- The radio receiver of a quadcopter has a T-shaped antenna, a tube 2.2 mm in diameter. It must lie level and crosswise ahead of the body, and come out by hand.
- Datum: centreline, y aft, z up.
- Body plate: underside at z = 5, front edge at y = −110. It offers two M3 threads from below at (±4.5, −104.5).
- Other M3 screw heads, 5.7 mm in diameter, stand under the plate at (±13.5, −104) and (±13.5, −96.5).
- Camera plates pass overhead, 11 to 16 mm from the centreline, with their lower edge at z = 16.
- Forces: the antenna's few grams, and fingers pushing it in.
- Outdoor use, 150 a year.

Holding a thin tube level takes two supports well apart, so I use two cheeks with outer faces 30 mm apart, joined by a cross bar ahead of the plate. A 2 mm tongue runs back under the plate to the two screws. It is 18 mm wide there, which leaves 1.6 mm to the neighbouring screw heads.

The antenna clips in from the front at y = −119.4, clear of the plate. Each seat is 2.1 mm, a light squeeze on the tube, behind a 1.9 mm throat that flares to 2.3 mm at the cheek's front edge. Sintered PA12 is too stiff for such short jaws, so a 0.8 mm slit runs back from each seat to y = −115.2. That slit alone is not enough: in the full cheek the jaws would be 4.7 mm long but 5.7 and 8.9 mm deep at the slit's end, and opening them by the 0.3 mm that the tube needs would take tens of newtons, which could crush the antenna. So both jaws are only 1.9 mm deep as far back as the slit: a second 0.8 mm slit, from z = 8.6 to 9.4 and open at the front, frees the upper one, and under the lower one the cheek is cut away below z = 4. Each jaw gives its 0.15 mm under 5 to 8 N.

The cheeks are 1.8 mm thick and end at z = 15.6, 0.4 mm below the camera plates.

The part in build123d (millimetres):

```python
"""Receiver antenna mount. Two cheeks under the nose, in which a level T antenna clips."""

from build123d import *

BELLY = 5
BOTTOM_T = 3
ARM_T = 8
ARM_Z = BELLY + BOTTOM_T
PAD_Z = ARM_Z + ARM_T
M3_CLEAR = 3.2
PLAY = 0.4  # to the body plate's front edge and to the camera plates
NOSE_Y = -110
CHEEK_X, CHEEK_T, TONGUE_T = 15, 1.8, 2
CHEEK = [(-110.5, PAD_Z - PLAY), (-111.5, 1, 2), (-115.3, 0, 3), (-119.7, 2.3, 3), (-121, 8.2, 6), (-120, PAD_Z - PLAY)]
CROSS_BAR = (4.5, 6)
TONGUE_SCREW, TONGUE_HALF = (4.5, -104.5), 9  # the mount has screws of its own
ANTENNA_CLIP, ANTENNA_D = (-119.4, 6.3), 2.2
CLIP_SEAT, CLIP_THROAT, CLIP_MOUTH = ANTENNA_D - 0.1, ANTENNA_D - 0.3, 3.2
CLIP_SLIT = (4.2, 0.8)  # behind each seat, its length from the seat's centre
CLIP_JAW = 1.9  # depth of the jaws above and below the slit, slender enough to spring in PA12
SIDES = (1, -1)


def outline(corners):
    """A face through corners (u, v) or (u, v, radius)."""
    points = [c[:2] for c in corners]
    if sum(a[0] * b[1] - a[1] * b[0] for a, b in zip(points, points[1:] + points[:1])) < 0:
        points.reverse()
    with BuildSketch(mode=Mode.PRIVATE) as shape:
        Polygon(*points, align=None)
        for corner in corners:
            if len(corner) == 3:
                fillet(shape.vertices().sort_by_distance((*corner[:2], 0))[0], corner[2])
    return shape.sketch


def symmetric(corners):
    return corners + [(-c[0], *c[1:]) for c in reversed(corners)]


def both(points):
    return [(side * p[0], *p[1:]) for p in points for side in SIDES]


def holes(places, diameter):
    with BuildSketch(mode=Mode.PRIVATE) as pattern:
        with Locations(*places):
            Circle(diameter / 2)
    return pattern.sketch


clip_y, clip_z = ANTENNA_CLIP
throat = [(clip_y, CLIP_THROAT), (clip_y - 0.7, CLIP_THROAT), (clip_y - 2.2, CLIP_MOUTH)]
with BuildPart() as mount:
    with BuildSketch(Plane.YZ.offset(CHEEK_X - CHEEK_T)):
        add(outline(CHEEK))
        add(holes([ANTENNA_CLIP], CLIP_SEAT), mode=Mode.SUBTRACT)
        add(outline([(y, clip_z + side * width / 2) for side in SIDES for y, width in throat[::side]]), mode=Mode.SUBTRACT)
        with Locations((clip_y + CLIP_SLIT[0] / 2, clip_z)):
            SlotOverall(*CLIP_SLIT, mode=Mode.SUBTRACT)
        with Locations((clip_y, clip_z + CLIP_SLIT[1] + CLIP_JAW)):  # a second slit, open at the front, frees the upper jaw
            SlotOverall(2 * CLIP_SLIT[0], CLIP_SLIT[1], mode=Mode.SUBTRACT)
        with Locations((clip_y, clip_z - CLIP_SLIT[1] / 2 - CLIP_JAW)):  # the cheek is cut away under the lower jaw
            RectangleRounded(2 * CLIP_SLIT[0], 10, CLIP_SLIT[1] / 2, align=(Align.CENTER, Align.MAX), mode=Mode.SUBTRACT)
    extrude(amount=CHEEK_T)
    mirror(about=Plane.YZ)
    with BuildSketch(Plane.XY.offset(BELLY - TONGUE_T)):  # passes between the heads of the neighbouring screws
        add(outline(symmetric([(CHEEK_X - 0.5, NOSE_Y - 2.5), (CHEEK_X - 0.5, NOSE_Y + 1), (TONGUE_HALF, NOSE_Y + 2, 2), (TONGUE_HALF, TONGUE_SCREW[1] + 4, 3)])))
        add(holes(both([TONGUE_SCREW]), M3_CLEAR), mode=Mode.SUBTRACT)
    extrude(amount=TONGUE_T)
    with Locations((0, NOSE_Y - PLAY, BELLY - TONGUE_T)):  # cross bar that carries the cheeks
        Box(2 * CHEEK_X - 1, *CROSS_BAR, align=(Align.CENTER, Align.MAX, Align.MIN))

result = mount.part
```
